Three rollers squeeze the tube in a peristaltic pump's head. Each runs on two ball bearings, and this pin carries them between the rotor's two discs. Positions are measured from the middle of the roller.

- **Discs:** stainless 303, 6 mm thick, inner faces at ±16.5 mm, each with a reamed 7 mm through hole. The rotor shaft sets their spacing, and the pin must not change it.
- **Bearings:** 8 mm bore, 5 mm wide, pressed into the 31 mm long roller from ±10.5 to ±15.5 mm. Their inner rings measure 10.6 mm outside.
- **Roller:** it must not touch the discs. It spins at 2,100 rpm, 8 hours a day.
- **Load:** at worst one roller takes it all, 400 N towards the rotor's axis and 133 N against the rotation.
- **Room:** fixed walls stand 1 mm outside the discs.
- **Surroundings:** nutrient medium from a burst tube, 70% ethanol.
- **Quantity:** 600 a year.

The pin has to place two bearings and hold two discs without pushing the discs apart.

**Material.** It is turned from 10 mm bright 17-4PH bar, bought aged, so no heat treatment follows. It resists medium and ethanol. Being harder than the 303 discs, it is less likely to seize as it is pressed in.

**Collar.** The bar's own surface forms it. It is 20.8 mm long between inner rings 21 mm apart, so the roller floats 0.1 mm each way and stays 0.9 mm off the discs. At 10 mm across it touches only the inner rings.

**Seats and ends.** The bearings slide onto 7.99 mm seats. The ends are 7.03 mm: the bearings pass over them, and they press into the 7 mm holes. The seats stop 0.1 mm short of the discs. A 1 mm taper starts each end in its hole.

**Strength.** The two loads make 421 N. Half of that, 6.5 mm from a disc's middle, bends the seat with 211 × 6.5 / 50 = 27 N/mm², which is low.

The part in OpenSCAD (millimetres):

```openscad
// Roller pin. Its ends are pressed into the discs; the bearings slide on, and its collar keeps the roller in the middle.

$fn = 96;

ROLLER_L = 31;
DISC_T = 6;
DISC_SPAN = 33;
PIN_SEAT = 7;
PIN_COLLAR = 10;
PIN_PLAY = 0.1;
ROLLER_BEARING = [8, 16, 5];

// A solid of revolution about z, through [diameter, z].
module turned(profile) {
    rotate_extrude()
        polygon([for (p = profile) [p[0] / 2, p[1]]]);
}

tight = PIN_SEAT + 0.03;
seat = ROLLER_BEARING[0] - 0.01;
tip = DISC_SPAN / 2 + DISC_T;
collar = ROLLER_L / 2 - ROLLER_BEARING[2] - PIN_PLAY;
shoulder = DISC_SPAN / 2 - PIN_PLAY;
half = [
    [PIN_COLLAR, collar],
    [seat, collar],
    [seat, shoulder],
    [tight, shoulder],
    [tight, tip - 1],
    [tight - 0.6, tip],
    [0, tip]
];

turned(concat(
    [for (i = [len(half) - 1 : -1 : 0]) [half[i][0], -half[i][1]]],
    half
));
```
